Between a rowing machine's water tank and its rail, a steel frame holds the spool shaft. This part is that frame's floor, ends and hangers. Take sizes from the tank's top, on the shaft axis. A 34 mm bush housing is welded in at the centre, and four 5.5 mm screws into the tank sit at 42 mm radius, fore, aft and to each side. The scar of the tank's sprue stands up 27 mm forward and 27 mm left, and the floor must clear it. Flat side plates, up to 89 mm high, are welded on 49 mm either side. The hangers' top face is at 113 mm, under a bracket and the rail, on M8 screws 122 mm fore and aft, 16 mm either side, with a 4 mm pin between each pair. The spool has a 48 mm radius. Its strap leaves forward, 2.5 mm left, between 57 and 82 mm high; a 6 mm cord leaves rearward, 29 mm left, between 15 and 45. Seat rollers pass above 95 mm, no nearer the centreline than 36 mm. The bush takes 170 N sideways, an idler on the left plate 320 N. Yearly need: 3,000.

One strip can make floor, ends and hangers, which saves welds where the shaft's position matters. It is 3 mm mild steel, 98 mm wide to fit between the side plates, laser-cut and bent.

The floor is 144 mm long. The ends slope out at 60° to 200 mm overall, rise straight, and turn outward into flanges 270 mm over their tips. Above 89 mm the strip narrows to 60 mm, so the seat's rollers pass 6 mm clear of it.

An 18 mm wide slot in front lets the strap out and ends 2 mm above its upper edge. Another behind lets the cord out.

The two 4 mm pin holes are drilled after welding, with the band and the bracket above it bolted to one jig. The pins then keep both bush seats in the line in which they were reamed. The powder coat is masked at the close bores.

CAD program (OpenSCAD, mm):

```openscad
// Brace band.

$fn = 96;
eps = 0.01;

SIDES = [-1, 1];
SHEET = 3.04;
BEND_R = 3.5;
CLEAR_8 = 8.5; // bolt holes
RAIL_H = 40;
RAIL_Z = 380;
RAIL_LOW = RAIL_Z - RAIL_H / 2;
TANK_TOP = 244;
BOSS_R = 42;
// the scar of the upper shell's sprue stands free in a hole of the brace
GATE = [27, 27];
GATE_HOLE = 12;
BRACE_INNER = 98;
BRACE_FLOOR = 72;
BRACE_HALF = 100;
BRACE_SLANT = 60;
BRACE_SIDE_TOP = 333;
HANGER_W = 60;
HANGER_HALF = 135;
BRACE_BOLTS = [for (a = SIDES, s = SIDES) [a * 122, s * 16]];
// they keep the bridge where the two bush seats were reamed in line
DOWELS = [for (i = [0, 2]) [BRACE_BOLTS[i].x, 0]];
DOWEL_D = 4;
HOUSING_D = 34;

BOSSES = [[BOSS_R, 0], [0, BOSS_R], [-BOSS_R, 0], [0, -BOSS_R]];

t = SHEET / 2;
top = RAIL_LOW - SHEET - TANK_TOP - SHEET / 2;
floor = BRACE_FLOOR - t * tan(BRACE_SLANT / 2);
knee = t + (BRACE_HALF - t - floor) * tan(BRACE_SLANT);

// corners of the sheet's two faces, from the floor out to the flange
floor_miter = t * tan(BRACE_SLANT / 2);
knee_miter = t * tan((90 - BRACE_SLANT) / 2);
under = [[floor + floor_miter, 0], [BRACE_HALF, knee - knee_miter], [BRACE_HALF, top - t]];
over = [[floor - floor_miter, SHEET], [BRACE_HALF - SHEET, knee + knee_miter], [BRACE_HALF - SHEET, top + t]];
half = concat(
    under,
    [[HANGER_HALF, top - t], [HANGER_HALF, top + t]],
    [over[2], over[1], over[0]]
);

// bend radius at each corner of half, 0 where it stays sharp
outer_r = BEND_R + SHEET;
half_radii = [outer_r, outer_r, BEND_R, 0, 0, outer_r, BEND_R, BEND_R];

function side_view(length, angle) = length * [cos(angle), sin(angle)];

// The arc of radius r that rounds corner p between its neighbours a and b.
function bend(a, p, b, r) =
    r == 0 ? [p] :
    let (
        u = (a - p) / norm(a - p),
        v = (b - p) / norm(b - p),
        h = acos(u * v) / 2,
        centre = p + (u + v) / norm(u + v) * r / sin(h),
        first = p + u * r / tan(h) - centre,
        start = atan2(first.y, first.x),
        sweep = -sign(cross(u, v)) * (180 - 2 * h),
        n = ceil($fn * abs(sweep) / 360)
    )
    [for (i = [0:n]) centre + side_view(r, start + sweep * i / n)];

function rounded(points, radii) =
    let (n = len(points))
    [for (i = [0:n - 1])
        each bend(points[(i + n - 1) % n], points[i], points[(i + 1) % n], radii[i])];

module across(width) {
    rotate([90, 0, 0])
        linear_extrude(width, center = true)
            children();
}

module band() {
    last = len(half) - 1;
    points = concat(half, [for (i = [last:-1:0]) [-half[i].x, half[i].y]]);
    radii = concat(half_radii, [for (i = [last:-1:0]) half_radii[i]]);
    across(BRACE_INNER)
        polygon(rounded(points, radii));
}

module slot(side, y, start, end) {
    foot = [BRACE_FLOOR, 0] + side_view(start, BRACE_SLANT);
    a = foot + side_view(9, BRACE_SLANT + 90);
    b = foot + side_view(9, BRACE_SLANT - 90);
    outline = [a, b, [BRACE_HALF + 20, b.y], [BRACE_HALF + 20, end], [a.x, end]];
    translate([0, y, 0])
        across(18)
            polygon([for (q = outline) [side * q.x, q.y]]);
}

// Holes through the sheet whose upper face is at z.
module holes(points, d, z) {
    for (q = points)
        translate([q.x, q.y, z - SHEET - eps])
            cylinder(d = d, h = SHEET + 2 * eps);
}

difference() {
    band();

    for (s = SIDES)
        translate([0, s * (HANGER_W / 2 + 15), BRACE_SIDE_TOP - TANK_TOP + 20])
            cube([3 * HANGER_HALF, 30, 40], center = true);

    // slots for the strap in front and the bungee behind
    slot(1, 2, 36, 84);
    slot(-1, 29, 16, 66);

    // holes in the floor
    holes([[0, 0]], HOUSING_D + 0.2, SHEET);
    holes(BOSSES, 6, SHEET);
    holes([GATE], GATE_HOLE, SHEET);

    // holes in the flanges
    holes(BRACE_BOLTS, CLEAR_8, top + t);
    holes(DOWELS, DOWEL_D, top + t);
}
```
